Design a weather door for the data sockets on a drone's top cover. There are two sockets, one on each side, so 120 doors a year.

Each door lies in a recess 2 mm deep. Measured from the aircraft's centre, x aft and y outward, the recess has corners at (4, 35), (4, 40), (−2, 52), (−30, 52), (−44, 39) and (−44, 35), rounded to 2 mm. The recess on the other side is its mirror image. The socket's mouth opens in the recess floor at (−16, 45) and takes up 13.4 × 6.9 mm, long side along x. The socket is itself sealed to IP67.

The door must stay on the aircraft when open, swing up about 100° for the plug, and open with a gloved hand or a fingernail. It has to keep out rain and stay shut in the propellers' wash.

A rubber flap can be door, rain cover and hinge at once, so I cut it from 2 mm EPDM sheet, flush with the cover. A laser needs no tool for 120 a year.

The outline is 0.15 mm larger than the recess all round. The door presses in and holds by its own squeeze, without a catch. A strip about 2 mm wide along the outer edge, at y 52, is bonded down, and the rubber bends beside it.

For opening there is a slot 30 × 2.5 mm near the inner edge, at y 39, for a fingernail. It goes right through, but it lies over the solid recess floor and ends about 1.3 mm short of the socket's opening. Water in the slot therefore doesn't stand over the contacts. But nothing presses the rubber down on those 1.3 mm, so some water can creep under it into the socket's mouth. The door alone sheds rain and doesn't seal: the socket's own IP67 seal keeps the water out of the aircraft, and a wet mouth must be dried before a plug goes in. So the door as drawn misses the need to keep out rain. The slot must go, and a pull tab of the same sheet must be bonded on top near the inner edge, once the door is turned for its side. The rubber is then whole over the mouth, and glove or fingernail lifts it by the tab.

The door has no moulded top or bottom, so the same piece turned over fits the mirrored recess.

CAD program (FreeCAD, mm):

```python
"""Port door. Rubber flap over a socket: bonded along its outer edge, it presses into its recess, and a nail in the slot lifts it."""

import FreeCAD as App
import Part
from FreeCAD import Vector

DOOR_PLAN, DOOR_T = [(4, 35), (4, 40), (-2, 52), (-30, 52), (-44, 39), (-44, 35)], 2


def door_outline(grow=0):
    points = [Vector(x, y, 0) for x, y in DOOR_PLAN]
    radius = 2
    arcs = []
    for i, corner in enumerate(points):
        before = corner - points[i - 1]
        after = points[(i + 1) % len(points)] - corner
        # outward normals of the two sides that meet at this corner
        n1 = Vector(before.y, -before.x, 0).normalize()
        n2 = Vector(after.y, -after.x, 0).normalize()
        center = corner - (n1 + n2) * (radius / (1 + n1.dot(n2)))
        middle = (n1 + n2).normalize()
        r = radius + grow
        arcs.append((center + n1 * r, center + middle * r, center + n2 * r))

    edges = []
    for i, (start, mid, end) in enumerate(arcs):
        next_start = arcs[(i + 1) % len(arcs)][0]
        edges.append(Part.Arc(start, mid, end).toShape())
        edges.append(Part.LineSegment(end, next_start).toShape())
    return Part.Face(Part.Wire(edges))


def slot_overall(x, y, length, width):
    r = width / 2
    h = length / 2 - r
    a, b = Vector(x - h, y - r, 0), Vector(x + h, y - r, 0)
    c, d = Vector(x + h, y + r, 0), Vector(x - h, y + r, 0)
    return Part.Face(Part.Wire([
        Part.LineSegment(a, b).toShape(),
        Part.Arc(b, Vector(x + length / 2, y, 0), c).toShape(),
        Part.LineSegment(c, d).toShape(),
        Part.Arc(d, Vector(x - length / 2, y, 0), a).toShape(),
    ]))


door = door_outline(0.15).extrude(Vector(0, 0, DOOR_T))
slot = slot_overall(-19, 39, 30, 2.5).extrude(Vector(0, 0, DOOR_T))
door = door.cut(slot)

result = door
Part.show(result)
```
